Three arms of a small three-rotor aircraft meet under this central part, which also carries the circuit boards. In millimetres, x sideways and y aft, the arms' M3 bolts come up at (±9.25, 9.1), (±18.0, 0.9), (0, 44) and (0, 56), and 2.5 mm dowels locate the arms at (±18.1, 9.8), (±9.2, 0.3) and (±6.5, 50). The boards stand on M3 screws at (±15.25, 21.75) and (±15.25, 52.25). A cover below takes M3 screws at (±15.25, 30), each through a brass sleeve of 4.5 mm outside and 3.3 mm bore that must bear fully. Two 3.5 mm battery leads need an anchor near (0, 2.5). The worst load is 48 N upward on a front foot at (±91, -67); an arm must come off from below without disturbing the boards. Make 100 a year.

Every screw comes from below, so the threads must stay put on top when an arm is removed. Twelve clinch nuts are pressed into 4.2 mm holes for this. The plate is 3 mm aluminium 6061-T6, 40 mm wide along the boards. At about 60 HRB it is soft enough for steel clinch nuts, which need a plate of 80 at most; in the stronger 7075-T6, of about 87, they might turn or drop out when an arm is removed. Across a front arm's inner bolt and the lead-tie hole beside it, 22 mm is left, and a landing gives 48 x 111.5 / 33 = 162 MPa; the yield of at least 240 MPa is 1.5 times that.

The cover's two holes are stepped: 4.2 mm wide for the nut over the upper 1.4 mm, then 3.4 mm. A plain 4.2 mm hole would leave the 4.5 mm sleeve almost nothing to bear on.

Six dowel holes are reamed to 2.48 mm, so the pins stay in the deck. Two more holes, 6.4 mm apart, let a cable tie hold the battery leads. The outline is routed, with its corners rounded to 3 mm.

The part in build123d (millimetres):

```python
"""Deck."""

from build123d import *

FRONT_X, FRONT_Y = 78, -55  # front rotor axes
SWEEP = 43  # of the front arms, from the cross axis
M3_CLEAR = 3.4
CLINCH_HOLE = 4.2
CLINCH_SEAT = 1.4  # depth of a clinch nut's hole where a limiter bears on the plate's other face
DOWEL_D = 2.5
DOWEL_PRESS = 2.48
LEAD_IN = 0.4  # chamfer on seats and bores
ARM_L = 99
ROOT_BOLTS, ROOT_DOWELS = [(5, 0), (17, 0)], [(11, -6.5), (11, 6.5)]  # from each arm's root
TAIL_ROOT = 39
DECK_T = 3  # aluminium 6061-T6, soft enough for the clinch nuts
DECK_SIDE = [(4.5, -1.5), (17.5, -6.6), (23.4, -0.2), (21.5, 11), (20, 15), (20, 56.8), (10, 56.8), (6, 62)]
ANCHOR_X = 3.2
ANCHOR_Y = 2.5
BELLY_SCREWS = [(side * 15.25, 30) for side in (1, -1)]
STACK_Y = 37
STACK_PITCH = 30.5
STACK_HOLES = [(i * STACK_PITCH / 2, j * STACK_PITCH / 2) for i in (-1, 1) for j in (-1, 1)]
ARMS = [Location((FRONT_X, FRONT_Y, 0), (0, 0, -SWEEP)), Location((-FRONT_X, FRONT_Y, 0), (0, 0, 180 + SWEEP))]
ROOTS = [*(arm * Pos(-ARM_L, 0, 0) for arm in ARMS), Location((0, TAIL_ROOT, 0), (0, 0, 90))]
BOLTS, DOWELS = ([tuple((root * Pos(*at)).position)[:2] for root in ROOTS for at in places] for places in (ROOT_BOLTS, ROOT_DOWELS))
STACK = [(x, STACK_Y + y) for x, y in STACK_HOLES]

with BuildPart() as deck:
    with BuildSketch() as plan:
        Polygon(*DECK_SIDE, *[(-x, y) for x, y in DECK_SIDE[::-1]], align=None)
        fillet(plan.vertices(), 3)
        with Locations(*BOLTS, *STACK, (ANCHOR_X, ANCHOR_Y), (-ANCHOR_X, ANCHOR_Y)):
            Circle(CLINCH_HOLE / 2, mode=Mode.SUBTRACT)
    extrude(amount=DECK_T)
    with Locations(*[(x, y, DECK_T) for x, y in BELLY_SCREWS]):  # stepped, so that the belly's limiters bear with their whole end
        CounterBoreHole(M3_CLEAR / 2, CLINCH_HOLE / 2, CLINCH_SEAT)
    with Locations(*[(x, y, DECK_T) for x, y in DOWELS]):
        CounterSinkHole(DOWEL_PRESS / 2, DOWEL_D / 2 + LEAD_IN, counter_sink_angle=90)

result = deck.part
```
